A water-filled housing is closed at the back by a cover that also carries a small needle valve. Design the cover; water is at 0.5 bar, and we build 20 a year.

Datum: the needle's axis and the housing's back face, which reaches ±63.5 mm sideways and from -22.5 to +23 mm in height.

- Opening: 94 x 25 mm, corners R5.5, from -11.5 to +13.5. Its mouth is 1.1 mm wider all round, 2.2 mm deep, for a ring of 1.5 mm cord.
- Housing threads: M3 at ±53, heights -9.5 and +11.5.
- Inside: valve block, 36 x 19 mm, corners R4, centred on the axis, its back level with the housing's face; M2.5 threads at ±13, height -5.5. It brings its own seal and needs a close wall round it. A bore in it guides the needle to the seat.
- Outside: tube, 22 mm in diameter, centred on the axis; four M3 threads on a 7.6 mm radius at 45°.
- The needle, 5 mm, passes through.

One milled aluminium piece does three jobs: it closes the water room, locates the valve block and centres the tube. That brings needle and seat in line to 0.1 mm, the block's play in its pocket. The block's own guide does the rest without adjustment, provided that the needle is in it when the block's screws are tightened.

The plate is 114 x 34 x 5 mm. A boss, 3.5 mm high and 0.1 mm smaller all round than the opening, enters the housing. The O-ring is stretched round it. The gap to the mouth's wall is 1.2 mm, so the 1.5 mm cord is squeezed by 20% sideways and the screws needn't compress it.

In the boss a pocket of 36.2 x 19.2 mm takes the block with 0.1 mm of play all round, and its wall serves the block's seal. On the outside a 22 mm recess, 1 mm deep, centres the tube. The tube's screws are countersunk from inside, where the block covers them and keeps the water off. A 6 mm hole passes the needle.

The model, in FreeCAD:

```python
"""Rear plate."""

import math
import FreeCAD as App
import Part
from FreeCAD import Vector

FORE = Vector(0, 1, 0)
AFT = Vector(0, -1, 0)
CLEAR = {2.5: 2.9, 3: 3.4, 4: 4.5, 5: 5.5}
SUNK_HEAD = {3: 6.72, 5: 11.2}


def drilled(points, way, d, depth):
    return [Part.makeCylinder(d / 2, depth, p, way) for p in points]


def cleared(points, way, m, thickness):
    return drilled(points, way, CLEAR[m], thickness)


def countersunk(points, way, m, thickness):
    r, depth = SUNK_HEAD[m] / 2, (SUNK_HEAD[m] - CLEAR[m]) / 2
    return cleared(points, way, m, thickness) + [Part.makeCone(r, r - depth - 0.1, depth + 0.1, p, way) for p in points]


def moved(points, way, length):
    return [p + way * length for p in points]


def both(*points):
    """Each point on the right and on the left."""
    return [Vector(side * x, y, z) for x, y, z in points for side in (1, -1)]


def about(origin, bores):
    """Holes that are laid out on the product, measured from a piece's origin."""
    return [b.translated(origin * -1) for b in bores]


def oblong(u0, u1, v0, v1, r=0):
    """An outline is its limits along x and z, and a corner radius."""
    return (u0, u1, v0, v1, r)


def above(z, outline):
    u0, u1, v0, v1, r = outline
    return (u0, u1, v0 - z, v1 - z, r)


def polar(r, degrees):
    return (r * math.cos(math.radians(degrees)), r * math.sin(math.radians(degrees)))


LEAD_IN = 0.4
HOUSING_BACK = -19
JACKET_W = 94
JACKET_FOOT = 451.5
JACKET_TOP = 476.5
JACKET_R = 5.5
PLATE_W, PLATE_H, PLATE_T, KNOB_Z = 114, 34, 5, 463
PLATE_SPIGOT = 3.5
COVER_PLAY = 0.1
WASTE_W = 36
WASTE_H = 19
WASTE_R = 4
NEEDLE_D = 5
TUBE_D = 22
TUBE_PILOT = 1
TUBE_BOLT_R = 7.6
HOUSING_AT = Vector(0, HOUSING_BACK, KNOB_Z)  # where the needle's axis meets the housing's back face, on the whole product; the model's origin
PLATE_SCREWS = both((53, HOUSING_BACK, 453.5), (53, HOUSING_BACK, 474.5))
WASTE_SCREWS = both((13, HOUSING_BACK, 457.5))
TUBE_BOLTS = [polar(TUBE_BOLT_R, 45 + 90 * k) for k in range(4)]
TUBE_SCREWS = [Vector(x, HOUSING_BACK, KNOB_Z + z) for x, z in TUBE_BOLTS]


def round_jacket(grow):
    return above(KNOB_Z, oblong(-JACKET_W / 2 - grow, JACKET_W / 2 + grow, JACKET_FOOT - grow, JACKET_TOP + grow, JACKET_R + grow))


def round_waste_block(grow):
    return oblong(-WASTE_W / 2 - grow, WASTE_W / 2 + grow, -WASTE_H / 2 - grow, WASTE_H / 2 + grow, WASTE_R + grow)


PLATE_BOSS = round_jacket(-COVER_PLAY)
WASTE_POCKET = round_waste_block(COVER_PLAY)
PLATE_OUTLINE = oblong(-PLATE_W / 2, PLATE_W / 2, -PLATE_H / 2, PLATE_H / 2, 1)
PLATE_HOLES = about(HOUSING_AT, cleared(moved(PLATE_SCREWS, AFT, PLATE_T), FORE, 3, PLATE_T)
                    + cleared(moved(WASTE_SCREWS, AFT, PLATE_T), FORE, 2.5, PLATE_T)
                    + countersunk(TUBE_SCREWS, AFT, 3, PLATE_T)
                    + drilled([HOUSING_AT], AFT, NEEDLE_D + 1, PLATE_T)
                    + drilled(moved([HOUSING_AT], AFT, PLATE_T), FORE, TUBE_D, TUBE_PILOT))


def pad_y(outline, y0, y1):
    u0, u1, v0, v1, r = outline
    box = Part.makeBox(u1 - u0, y1 - y0, v1 - v0, Vector(u0, y0, v0))
    return box.makeFillet(r, [e for e in box.Edges if e.BoundBox.YLength > 0.1])


def edges_at(shape, y):
    return [e for e in shape.Edges if all(abs(v.Y - y) < 1e-4 for v in e.Vertexes)]


PLATE_EDGE = 0.8

plate = pad_y(PLATE_OUTLINE, -PLATE_T, 0)
plate = plate.makeChamfer(PLATE_EDGE, edges_at(plate, -PLATE_T))
boss = pad_y(PLATE_BOSS, 0, PLATE_SPIGOT).cut(pad_y(WASTE_POCKET, 0, PLATE_SPIGOT))
boss = boss.makeChamfer(LEAD_IN, edges_at(boss, PLATE_SPIGOT))
plate = plate.fuse(boss).removeSplitter()
for hole in PLATE_HOLES:
    plate = plate.cut(hole)

result = plate.removeSplitter()
Part.show(result)
```
